Soil leaves a hopper under a sliding gate, which the operator raises by an upright rod. Something on the hopper's wall has to steady that rod.

- The rod is 6 mm thick. Its axis stands 17 mm out from the flat steel wall.
- It needs steadying 215 mm above the hopper's foot.
- It slides 70 mm up and down and must not bind when soil gets on it.
- Gate and rod are fitted together from the outside, so the rod has to enter sideways.
- Allow for 50 N along the rod, if it drags.
- Damp soil and hand cleaning.
- 240 a year, four on each machine.

Because the rod enters sideways, a closed eye won't do. I use a flat fork, open at its outer end.

The slot is 7 mm wide, which gives the 6 mm rod 0.5 mm on each side, and soil can fall through. Its round end is centred 17 mm from the wall, on the rod's axis. The fork is 28 mm long, so its prongs reach 11 mm past that axis and the rod doesn't slip out in use. At 30 mm overall width each prong is 11.5 mm wide.

It is laser cut from 3.04 mm S235, welded to the hopper and powder coated with it. A 50 N drag at 17 mm bends the root with 850 N mm. The section there has a modulus of 30 x 3.04² / 6 = 46 mm³, so the stress is 18 MPa. No fold or rib is needed.

The part in FreeCAD (millimetres):

```python
"""Rod guide."""

import FreeCAD as App
import Part
from FreeCAD import Vector

WEB = 3.04
GATE_LIP = 28
ROD_OUT = 17


def make_tab():
    """Fork for a gate's rod."""
    plate = Part.makeBox(GATE_LIP, 30, WEB, Vector(0, -15, 0))
    corners = [e for e in plate.Edges if e.BoundBox.ZLength > WEB / 2]
    plate = plate.makeFillet(1.5, corners)

    r = 7 / 2
    end = 2 * GATE_LIP
    outline = Part.Wire([
        Part.Arc(Vector(ROD_OUT, r, 0), Vector(ROD_OUT - r, 0, 0), Vector(ROD_OUT, -r, 0)).toShape(),
        Part.LineSegment(Vector(ROD_OUT, -r, 0), Vector(end, -r, 0)).toShape(),
        Part.LineSegment(Vector(end, -r, 0), Vector(end, r, 0)).toShape(),
        Part.LineSegment(Vector(end, r, 0), Vector(ROD_OUT, r, 0)).toShape(),
    ])
    slot = Part.Face(outline).extrude(Vector(0, 0, WEB))
    return plate.cut(slot)


result = make_tab()
Part.show(result)
```
